Eight spring-loaded pins, 3.96 mm in diameter and 9.00 mm apart in a row, pick up disposable sensors; this piece guides their lower ends and stops them from falling out. Datum is the plane where the pins' 6.8 mm collars rest. A second guide, 4.00 mm in bore and 10 long, begins 17 mm above it, and the space between is filled by the spring housing, 110 x 16 mm. Each spring pushes down with 1.8 N and each sensor pulls with up to 5 N when stripped, while a fixed comb passes 7 mm below the datum. The pin ends, 17 mm below the datum, should wander no more than 0.05 mm. 150 a year, for a clean laboratory.

Guiding asks for length and the comb leaves 7 mm, so the plate is 5 mm thick and clears the comb by 2. It is milled from 6061, 110 x 16 mm like the housing above.

The eight guides are reamed to 4.00 mm, 0.04 over the pins. The two guides span 5 + 17 + 10 = 32 mm, and the pin ends lie 12 mm below the plate, so they wander 0.02 + 0.04 x 12 / 32 = 0.035 mm.

That holds only if both guides line up. Two dowel holes of 3.02 mm, 76 mm apart, take long pins from the upper guide.

Screws stand outside the row, 88 mm apart, with countersunk heads so that nothing hangs below the face. In stripping, 8 x 6.8 = 54 N pulls down between them. The bending moment is about 710 N mm, which gives 14 MPa at a pin hole, where 12 mm of width remains.

CAD program (OpenSCAD, mm):

```openscad
// Pin plate. Its underside lies at z = 0; the pins' collars rest on its upper face, the datum, at z = 5.

$fn = 96;
eps = 0.1;

function row(count, pitch) = [for (k = [0 : count - 1]) (k - (count - 1) / 2) * pitch];

CLEARANCE = 3.4;  // M3
DOWEL = 3;
SLIP = 0.02;
WELL_PITCH = 9;  // ANSI/SLAS 4
CHANNELS = 8;
BAR_L = 110;
BAR_W = 16;
BAR_T = 5;
BAR_R = 3;
PIN_D = 4;
SCREW = 3;
PIN_ROW = row(CHANNELS, WELL_PITCH);
PIN_PLATE_SCREWS = row(2, 88);
PIN_DOWELS = row(2, 76);  // they line up the pins' two guides

module drill(xs, d, depth) {
    for (x = xs)
        translate([x, 0, -eps])
            cylinder(d = d, h = depth + 2 * eps);
}

// For ISO 10642: 90 degrees, 2.24 d across.
module countersink(xs, size, depth) {
    drill(xs, CLEARANCE, depth);
    for (x = xs)
        translate([x, 0, -eps])
            cylinder(r1 = 1.12 * size + eps, r2 = size / 2, h = 0.62 * size + eps);
}

module pin_bar(height, hole) {
    difference() {
        linear_extrude(height)
            offset(r = BAR_R)
                square([BAR_L - 2 * BAR_R, BAR_W - 2 * BAR_R], center = true);
        drill(PIN_ROW, hole, height);
    }
}

difference() {
    pin_bar(BAR_T, PIN_D);
    countersink(PIN_PLATE_SCREWS, SCREW, BAR_T);
    drill(PIN_DOWELS, DOWEL + SLIP, BAR_T);
}
```
